- Design the rotating rim of a robot's driven wheel; it runs round a fixed spindle that holds the motor.
- Datum: tyre's middle plane, outward positive.
- Tyre: polyurethane, 200 x 60 mm, bore 160 mm, bonded on; it needs an end stop.
- Two bearings, 100 x 125 x 13 mm, at -32 to -19 and 5 to 18 mm. Their outer rings turn with the rim.
- Drive disc: 153.4 mm across, 6 mm thick, inner face at 24 mm, six M4 screws on a 142 mm circle.
- Retaining ring against the inner end at -32 mm, four M4 on the same circle.
- A cover disc of 160 mm lies flush at 30 mm.
- Loads: 2.9 kN down, 2 kN sideways at the tread, 55 N m drive torque.
- Quantity: 160 a year.

The load stands still while the outer rings turn, so a loose ring would creep. Both seats are therefore bored to 124.96 mm, a press fit of 0.04. Each bearing goes in from its own side up to a common shoulder of 119 mm bore and 24 mm length, which fixes their spacing.

I turn the rim from 6061 tube: tyre seat and outer bearing seat in the first chucking, the inner seat in bored jaws in the second. The tyre's seat is 159.9 mm, leaving room for the bond. A 164 mm collar, 2 mm wide at the inner end, is its stop.

The drive disc drops into a 154 mm recess, 6 mm deep, so it ends flush with the rim and the cover lies flat. Between bearing and tyre the wall is about 17 mm thick. That leaves at least 6 mm of metal on both sides of the M4 threads on the 142 mm circle, which are 12 mm deep for the disc and 10 mm for the ring.

CAD program (FreeCAD, mm):

```python
"""Rim. Each bearing is pressed in from its own side by its outer ring, up to the shoulder; the rim then slides onto the spindle."""

import math
import FreeCAD as App
import Part
from FreeCAD import Vector

UP = Vector(0, 0, 1)
DOWN = Vector(0, 0, -1)
PITCH = {3: 0.5, 4: 0.7, 5: 0.8, 6: 1, 8: 1.25, 10: 1.5, 12: 1, 16: 1}  # ISO coarse up to M10; M12 x 1 and M16 x 1 are fine threads
CORE = {3: 2.5, 4: 3.3, 5: 4.2, 6: 5, 8: 6.8, 10: 8.5, 12: 11, 16: 15}


def polar(circle, count, start=0):
    return [(circle / 2 * math.cos(a), circle / 2 * math.sin(a)) for a in (math.radians(start + 360 * k / count) for k in range(count))]


RIM_D, RIM_IN, RIM_OUT, WEB_Z = 160, -32, 30, 24
RIM_CIRCLE = 142
RETAINER_SCREWS = polar(RIM_CIRCLE, 4, 65)
HUB_PLATE_SCREWS = polar(RIM_CIRCLE, 6, 5)
HUB_OD = 125
HUB_W = 13
SPINDLE_END = 18
HUB_SHOULDER = 119
HUB_PLATE_D = 154
HUB_BEARINGS_Z = (RIM_IN, SPINDLE_END - HUB_W)
HUB_PRESS = 0.04


def on_z(points, z, normal=UP):
    """Places on a face, with z pointing out of it."""
    return [App.Placement(Vector(x, y, z), App.Rotation(UP, normal)) for x, y in points]


def half_section(*points):
    """The face of a round piece from (diameter, z) or (diameter, z, chamfer) corners."""
    flat, corners = [Vector(p[0] / 2, 0, p[1]) for p in points], []
    for k, p in enumerate(points):
        here = flat[k]
        if len(p) > 2:
            for other in (flat[k - 1], flat[(k + 1) % len(flat)]):
                corners.append(here + (other - here).normalize() * p[2])
        else:
            corners.append(here)
    return Part.Face(Part.makePolygon(corners + [corners[0]]))


def turn(*points):
    return half_section(*points).revolve(Vector(0, 0, 0), UP, 360)


def point_of(d):
    """How far a 118 degree drill's point runs ahead of its full diameter."""
    return d / 2 / math.tan(math.radians(59))


def cut_round(shape, places, *points):
    tool = turn(*points)
    return shape.cut([tool.transformed(place.toMatrix()) for place in places])


def tapped(shape, places, d, depth):
    """Blind threads, drilled two and a half pitches deeper than they are tapped."""
    core, low = CORE[d], depth + 2.5 * PITCH[d]
    return cut_round(shape, places, (0, 0), (d, 0), (d, -depth), (core, -depth), (core, -low), (0, -low - point_of(core)))


seat, flange, bore = RIM_D - 0.1, RIM_IN + 2, HUB_OD - HUB_PRESS  # the tyre is bonded on
low, top = HUB_BEARINGS_Z[0] + HUB_W, HUB_BEARINGS_Z[1]
rim = turn((bore, RIM_IN, 0.6), (RIM_D + 4, RIM_IN, 0.5), (RIM_D + 4, flange), (seat, flange), (seat, RIM_OUT, 1), (HUB_PLATE_D, RIM_OUT, 0.4), (HUB_PLATE_D, WEB_Z),
           (HUB_OD + 1, WEB_Z), (HUB_OD + 1, SPINDLE_END + 2), (bore, SPINDLE_END + 1), (bore, top), (HUB_SHOULDER, top), (HUB_SHOULDER, low), (bore, low))
rim = tapped(rim, on_z(HUB_PLATE_SCREWS, WEB_Z), 4, 12)
rim = tapped(rim, on_z(RETAINER_SCREWS, RIM_IN, DOWN), 4, 10)

result = rim
Part.show(result)
```
